The rear wheels of a small vehicle do not steer, but each is held straight by an adjustable rod, and this piece anchors the inner ends of both rods to the frame. It sits against a flat steel plate 4.76 mm thick, with 6.6 mm holes 52 mm either side of the centre line. At the height of those holes, the rods' ball joints seat 82 mm from the centre line and 28.2 mm out from the plate, each with an M10 stud 13 mm long pointing inward. A wheel under full drive pulls or pushes its rod with about 500 N, sometimes on one side only. It is exposed to road spray. Build rate: 60 a year.

Two threaded ends and two threaded holes in one face make a plain block, so it is sawn from flat bar and drilled; nothing needs milling. The joint seats set its length at 164 mm.

The section follows from the M10 threads. Their axis is 28.2 mm from the plate, and 38.1 mm of depth leaves 4.9 mm of metal beyond them. A height of 19.05 mm leaves 4.5 mm above and below. Both are stock sizes in 6061, which is anodised against the spray.

A one-sided 500 N tries to swing the bar off the plate with 500 × 28.2 = 14 N m. Over screws 104 mm apart that is only 136 N each. The M6 threads are 14 mm deep, and the M10 threads 16 mm, so that the 13 mm studs seat before they touch bottom.

CAD program (build123d, mm):

```python
"""Toe bar."""

from functools import cache
from build123d import *

T_PLATE = 4.76
BAY = 55  # from the axle to each bulkhead
BAY_OUT = BAY + T_PLATE
TIE_Y = 88
RACK_HALF = 82
TOE_BOLT_X = 52
TOE_BAR = (38.1, 19.05)
BELOW = (Align.CENTER, Align.CENTER, Align.MAX)


def blind(places, d, depth, plane=Plane.XY, point=None):
    """Blind holes into a face; point is the diameter of the drill that goes on 4 deeper and leaves its cone."""
    with Locations(*(plane * Pos(*p) for p in places)):
        Cylinder(d / 2, depth, align=BELOW, mode=Mode.SUBTRACT)
        if point:
            Cylinder(point / 2, depth + 4, align=BELOW, mode=Mode.SUBTRACT)
    if point:
        with Locations(*(plane * Pos(*p, -depth - 4) for p in places)):
            Cone(0, point / 2, 0.3 * point, align=BELOW, mode=Mode.SUBTRACT)


def block(x0, x1, y0, y1, z0, z1, mode=Mode.ADD):
    with Locations(((x0 + x1) / 2, (y0 + y1) / 2, (z0 + z1) / 2)):
        Box(abs(x1 - x0), abs(y1 - y0), abs(z1 - z0), mode=mode)


def mirrored(points):
    return [*points, *((-p[0], *p[1:]) for p in points[::-1])]


RACK_IN_GEAR = TIE_Y - BAY_OUT


@cache
def make_toe_bar():
    with BuildPart() as bar:
        block(-RACK_HALF, RACK_HALF, 0, TOE_BAR[0], -TOE_BAR[1] / 2, TOE_BAR[1] / 2)
        for s in (-1, 1):
            blind([(0, 0)], 10, 16, Plane(origin=(s * RACK_HALF, RACK_IN_GEAR, 0), z_dir=(s, 0, 0)), 8.5)
        blind(mirrored([(TOE_BOLT_X, 0)]), 6, 14, Plane.XZ, 5)
    return bar.part


result = make_toe_bar()
```
